- Seats the lower end of one roof slope on a side wall of a firewood shelter, and holds the feet of the front and rear rafters.
- Datum: top of the wall, inner face of the posts, mid-depth. x runs outward, y to the rear, z up.
- The wall top is flat from x 0 to 55 and y −225 to 225 mm. Two 5 mm screws rise 40 mm from it at x 18.5, y ±82.
- Roof boards lie at 37°, with their underside at z 25.1 above x 55 and rising inward. Their screws enter square to the slope at x 28, z 45.4, y −147, 9 and 165. On the same line, six 4 mm screws from the strips above cut their own way 18 mm into the plate, every 77 mm from y −183.5 to 201.5.
- At both ends a rafter offers a 6 mm screw at x 5.2, z 40.1 and a 10 mm dowel at x 29.1, z 22. The dowel projects 39 mm in front and 21 mm behind, where an 18 mm back wall lies between plate and rafter.
- Load: about 185 N of snow from the boards, and 100 N on each dowel with the roof's own weight.
- Room inward to x −40.
- 400 a year.

Roof boards at 37° need a sloping seat on a level wall, so the plate is a bevelled pine moulding: flat below, 25 mm high outside and 78 mm inside. One section runs the full 450 mm, so it is moulded in lengths and sawn off.

It is 70 mm wide and overhangs the posts inward by 15 mm. Without the overhang, the rafter screw would enter 5 mm from the edge and split it; now it has 20 mm.

Each end has a 10.1 mm socket for the dowel, which carries the rafter, and a 4 mm pilot for the screw that draws it tight. The sockets are 40 mm deep in front and 22 mm behind, 1 mm more than the dowels need.

Two 3.5 mm pilots from below take the wall's screws. Three of 2.8 mm, square to the slope, take those of the roof boards. The plate is stained before assembly.

The part in OpenSCAD (millimetres):

```openscad
// Right wall plate.

$fn = 96;

WIDTH = 910;
DEPTH = 450;
POST = 55;
WALL_TOP = 1385;
CLAD = 18;  // thickness of slats, base boards and back boards
PLAY = 1;
OPENING = WIDTH - 2 * POST;
CORE = POST - CLAD;  // width of the framing behind the slats
SLAT_PITCH = 82;
TOP_RAIL_H = 50;
PITCH = 37;
APEX = 1798;
SIN = sin(PITCH);
COS = cos(PITCH);
TAN = tan(PITCH);
RAFTER_T = 45;
ROOF_D = DEPTH + CLAD;  // between the rafters
UPSTAND = 4;  // rafters above the strips
STRIP_T = 12;
DRAIN = 4;
MEMBRANE_T = 1;
SARKS = 3;
SARK_T = 15;
SARK_Y = [for (k = [0 : SARKS - 1]) (k - (SARKS - 1) / 2) * ROOF_D / SARKS];
SARK_TOP = UPSTAND + STRIP_T + DRAIN + MEMBRANE_T;
SOFFIT = SARK_TOP + SARK_T;
SOFFIT_Z = APEX - SOFFIT / COS;
PLATE_W = 70;
EAVE_SCREW_S = 548;
EAVE_DOWEL_S = 578;
EAVE_DEPTH = 54;
FRAME_SCREW = [6, 120];
LEG_SCREW = [5, 90];
CLAD_SCREW = [4, 50];
DOWEL = [10, 60];
GLUE = 0.1;
GABLE_PIN = (DOWEL[1] - CLAD) / 2;  // length of a dowel in a rafter; the rear ones also pass through the back wall
PILOT = [[4, 2.8], [4.8, 3.3], [5, 3.5], [6, 4]];
ON_PLATE_S = 563;
BOTH = [-1, 1];
eps = 0.01;

// Hole from the point `at` into the piece, along the z axis turned by `turn`.
module bore(at, turn, d, depth) {
    translate(at)
        rotate(turn)
            translate([0, 0, -eps])
                cylinder(d = d, h = depth + eps);
}

// Pilot hole for a screw that has passed through `grip` of other pieces; past 12 drill diameters the screw cuts its own way.
module pilot(screw, at, turn, grip) {
    d = lookup(screw[0], PILOT);
    bore(at, turn, d, min(screw[1] - grip + PLAY, 12 * d));
}

module socket(at, turn, depth) {
    bore(at, turn, DOWEL[0] + GLUE, depth);
}

// x and z of a point of the right slope.
function on_slope(s, depth) = [s * COS - depth * SIN, APEX - s * SIN - depth * COS];

EAVE_SCREW = on_slope(EAVE_SCREW_S, EAVE_DEPTH);
EAVE_DOWEL = on_slope(EAVE_DOWEL_S, EAVE_DEPTH);

// One row of the roof boards' screws, in a piece whose origin lies at x, z.
module roof_pilots(s, origin, shift) {
    p = on_slope(s, SOFFIT) - origin;
    for (y = SARK_Y)
        pilot(CLAD_SCREW, [p[0], y + shift, p[1]], [0, 180 + PITCH, 0], SARK_T);
}

module gable_sockets(x, z, rear) {
    for (e = BOTH)
        socket([x, e * DEPTH / 2, z], [e * 90, 0, 0],
               DOWEL[1] - GABLE_PIN - (e == rear ? CLAD : 0) + PLAY);
}

module plate_holes(hand) {
    origin = [OPENING / 2, WALL_TOP];
    screw = EAVE_SCREW - origin;
    dowel = EAVE_DOWEL - origin;
    for (e = BOTH) {
        pilot(LEG_SCREW, [CORE / 2, e * SLAT_PITCH, 0], [0, 0, 0], TOP_RAIL_H);
        pilot(FRAME_SCREW, [screw[0], e * DEPTH / 2, screw[1]], [e * 90, 0, 0], RAFTER_T);
    }
    gable_sockets(dowel[0], dowel[1], hand);
    roof_pilots(ON_PLATE_S, origin, hand * CLAD / 2);
}

PLATE_SIDE = SOFFIT_Z - WIDTH / 2 * TAN - WALL_TOP;
PLATE_OUTLINE = [
    [POST - PLATE_W, 0],
    [POST, 0],
    [POST, PLATE_SIDE],
    [POST - PLATE_W, PLATE_SIDE + PLATE_W * TAN]
];
hand = 1;

difference() {
    rotate([90, 0, 0])
        linear_extrude(height = DEPTH, center = true)
            polygon(PLATE_OUTLINE);
    plate_holes(hand);
}
```
